Each side of a 1,200 kg cutting table's welded base needs a bottom rail. Measured from the rail's middle, end members close it off 1,610 mm away at both ends, 100 mm square legs stand on it at 0 and ±1,350 mm, and 100 mm square ties butt against its inner face at 0, ±960 and ±1,350 mm. Castors sit under it at ±1,350 mm; when the table is rolled, the middle leg presses down between them with about 3,000 N.

Side panels are held to its underside by M4 screws, 32 mm outward of its centre line, at ±155, ±615 and ±1,075 mm. On one side, a pad for the console's light arm is welded to its outer face, 1,130 mm from the middle; the console's cable crosses there at mid height, in a grommet for a 25 mm hole. The shop is dry but dusty, and we need 400 a year.

This is a long beam that legs and ties are welded to, so I take S235 square tube, 100 x 100 x 4 mm. It matches the legs' and ties' width and gives them flat faces. It is sawn to 3,220 mm, the distance between the end members.

Between the castors the bending moment is 3,000 x 2,700 / 4 = 2.0 million N mm. The tube's section modulus is about 45,000 mm³, so the stress is 45 MPa against a yield of 235 MPa.

The 25 mm cable hole goes through both side walls at mid height, where bending stress is lowest, and only 220 mm from a castor. The six M4 threads are tapped straight into the 4 mm bottom wall, which gives more than five turns and saves weld nuts. The end edges are broken by 0.3 mm. Powder coating follows after welding.

CAD program (CadQuery, mm):

```python
"""Sill."""

import cadquery as cq

EDGE_BREAK = 0.3  # on the cut edges that a hand meets
HALF_W = 1080
SEAM_Y = 1230
PANEL_SCREWS = (-460, 0, 460)
PANEL_FOOT_FIX = 58
TUBE, TUBE_WALL, FRAME_X, FRAME_Y = 100, 4, 990, 1610
ARM_PIVOT = (1150, -1130)

bore = (
    cq.Workplane("XY")
    .box(TUBE - 2 * TUBE_WALL, 2 * FRAME_Y, TUBE - 2 * TUBE_WALL)
    .edges("|Y")
    .fillet(TUBE_WALL)
)
sill = (
    cq.Workplane("XY")
    .box(TUBE, 2 * FRAME_Y, TUBE)
    .edges("|Y")
    .fillet(2 * TUBE_WALL)
    .cut(bore)
    .faces("|Y")
    .edges()
    .chamfer(EDGE_BREAK)
)

# the console's cable, and a vent
sill = sill.cut(
    cq.Workplane("YZ").center(ARM_PIVOT[1], 0).circle(25 / 2).extrude(TUBE, both=True)
)

under = [
    (HALF_W - PANEL_FOOT_FIX - FRAME_X, y + s)
    for y in (-SEAM_Y / 2, SEAM_Y / 2)
    for s in PANEL_SCREWS
]
sill = sill.cut(cq.Workplane("XY").pushPoints(under).circle(4 / 2).extrude(-TUBE))

result = sill
```
